Please design the wheel that moves the air in a cooling fan for spindle motors: at least 1,000 m³/h in free air, blown forward, at 2,550 rpm. Seen from the front it turns clockwise.

It sits on the motor's rotor stack, a steel ring 92 ±0.011 mm across and 30 mm long, which turns and drives it. The stack's rear face is the datum. The rotor ahead of the stack is at most 88.6 mm across, so the wheel can be fitted from the front. The cowl round it has a 240 mm bore. Stay within 75 mm ahead of the datum; behind, the supply cable crosses at 26 mm.

Design for 0.4 N m of torque and 10 N of rearward air thrust, in coolant spray and fine chips, for 30,000 hours. The finished rotor is balanced to G6.3. Yearly need: 50,000.

At 232 mm across, the tips clear the cowl by 4 mm. The blades sweep the space outside the flat ring, π x (0.116² - 0.0525²) = 0.0336 m², so 1,000 m³/h needs 8.3 m/s. At 88 mm radius, blades pitched at 29.5° advance 23.5 m/s x tan 29.5° = 13.3 m/s, which leaves a margin for losses.

Seven blades, a flat ring and a collar are pressed from one 1.2 mm S355 sheet, then coated against the coolant. Seen along the axis no blade overlaps the next, so they can be blanked flat and the press tool opens straight. Round reliefs of 5.6 mm end the cuts between the blades, where a sharp end would start cracks.

The collar, thinned to 1.1 mm, is sized to 91.9 mm H8, at least 0.035 mm tight on the stack. That gives 0.035 / 92 x 210,000 = 80 MPa of hoop stress and 80 x 1.1 / 46 = 1.9 MPa of pressure. Over 8.9 mm of length, at a friction of 0.1, it holds over 20 N m against 0.4. Steel on steel keeps this grip when warm.

The part in build123d (millimetres):

```python
"""Impeller. z = 0 is the middle of the flat ring, 15 mm ahead of the stack's rear face; +z points forward."""

from functools import cache
from math import cos, hypot, radians, sin, tan, tanh
from build123d import *

ROTOR_D = 92
SHEET = 1.2
BLADES = 7
RING_R = 52.5
COLLAR_H, COLLAR_BEND, COLLAR_FIT, COLLAR_STOCK = 12.5, 4, 0.1, 0.1
PITCH, PITCH_LINE, CAMBER_R = 29.5, 11, 400  # the blade crosses the ring's plane this far off its centre line
RAMP, RAMP_BEND, TWIST = 1.1, 2.5, 4  # the ramps from ring to blade: slope, rounding, and the rise over which the root twists
FRONT_EDGE = [(42, 30.5), (46, 28.7), (52, 30.2), (62, 33), (82, 37), (108.5, 38)]
TIP_R, TIP_CORNER = 116, 2
REAR_EDGE = [(107, -38.5), (87, -23.3), (68.5, -14.3), (54, -10.7)]
RELIEF_AT, RELIEF_D = (54, -11), 5.6
DRAFT = 2
COLLAR_R = (ROTOR_D - COLLAR_FIT) / 2


def lean(height, angle=DRAFT):
    """How far a drafted wall moves over that height."""
    return height * tan(radians(angle))


def revolved(profile, rounds=()):
    """A profile turned about z; rounds: (corner, radius)."""
    with BuildPart() as body:
        with BuildSketch(Plane.XZ) as section:
            Polygon(*profile, align=None)
            for corner, radius in rounds:
                fillet(section.vertices().sort_by_distance(corner)[0], radius)
        revolve(axis=Axis.Z)
    return body.part


def blade_height(x, y):
    """The middle of the sheet: a pitched, cambered blade that ramps to the flat ring, softly in front, with a crease behind."""
    pitched = lean(y - PITCH_LINE, PITCH) + (y * y - PITCH_LINE**2) / (2 * CAMBER_R)
    ramp = RAMP * (hypot(hypot(x, y) - RING_R, RAMP_BEND) - RAMP_BEND)
    n = 5.5 - 2 * tanh(pitched / TWIST)
    return pitched * ramp / (abs(pitched)**n + ramp**n + TWIST**n) ** (1 / n)


@cache
def blade_skin(offset):
    """The surface that lies offset from the middle of the sheet, a little larger than one blade."""
    def point(r, a):
        x, y, step = r * cos(radians(a)), r * sin(radians(a)), 0.01
        z = blade_height(x, y)
        return x, y, z + offset * hypot(blade_height(x + step, y) - z, blade_height(x, y + step) - z, step) / step
    radii = [RING_R + i * (i + 13) / 12 for i in range(-1, 23)]
    return Face.make_surface_from_array_of_points([[point(r, a) for a in range(-30, 43, 3)] for r in radii], tol=1e-5, min_deg=3)


def blade_plan():
    """One blade, seen along the axis."""
    with BuildSketch() as plan:
        with BuildLine():
            Spline(*FRONT_EDGE)
            ThreePointArc(FRONT_EDGE[-1], (TIP_R, 0), REAR_EDGE[0])
            Spline(*REAR_EDGE)
            Polyline(REAR_EDGE[-1], (0, 0), FRONT_EDGE[0])
        make_face()
        fillet(plan.vertices().sort_by(Axis.X)[-2:], TIP_CORNER)
        Circle(RING_R, mode=Mode.SUBTRACT)
    return plan.sketch


@cache
def make_impeller():
    """One pressed sheet: seven blades on a flat ring, and the collar that grips the rotor stack."""
    with BuildPart() as blade:
        extrude(blade_plan(), amount=40, both=True)
        for side in (1, -1):
            add(Solid.extrude(blade_skin(side * SHEET / 2), (0, 0, side * 80)), mode=Mode.SUBTRACT)
    r, t = COLLAR_R - COLLAR_STOCK, SHEET / 2
    corners = [(r, -t), (RING_R, -t), (RING_R, t), (r + SHEET, t), (r + SHEET, COLLAR_H), (r, COLLAR_H)]
    hub = revolved(corners, [(corners[0], COLLAR_BEND + SHEET), (corners[3], COLLAR_BEND)]) - Cylinder(COLLAR_R, 2 * COLLAR_H)
    with BuildPart() as impeller:
        add(hub.fuse(*[place * blade.part for place in PolarLocations(0, BLADES)], tol=0.001))
        with PolarLocations(0, BLADES), Locations(RELIEF_AT):
            Cylinder(RELIEF_D / 2, 30, mode=Mode.SUBTRACT)
    return impeller.part


result = make_impeller()
```
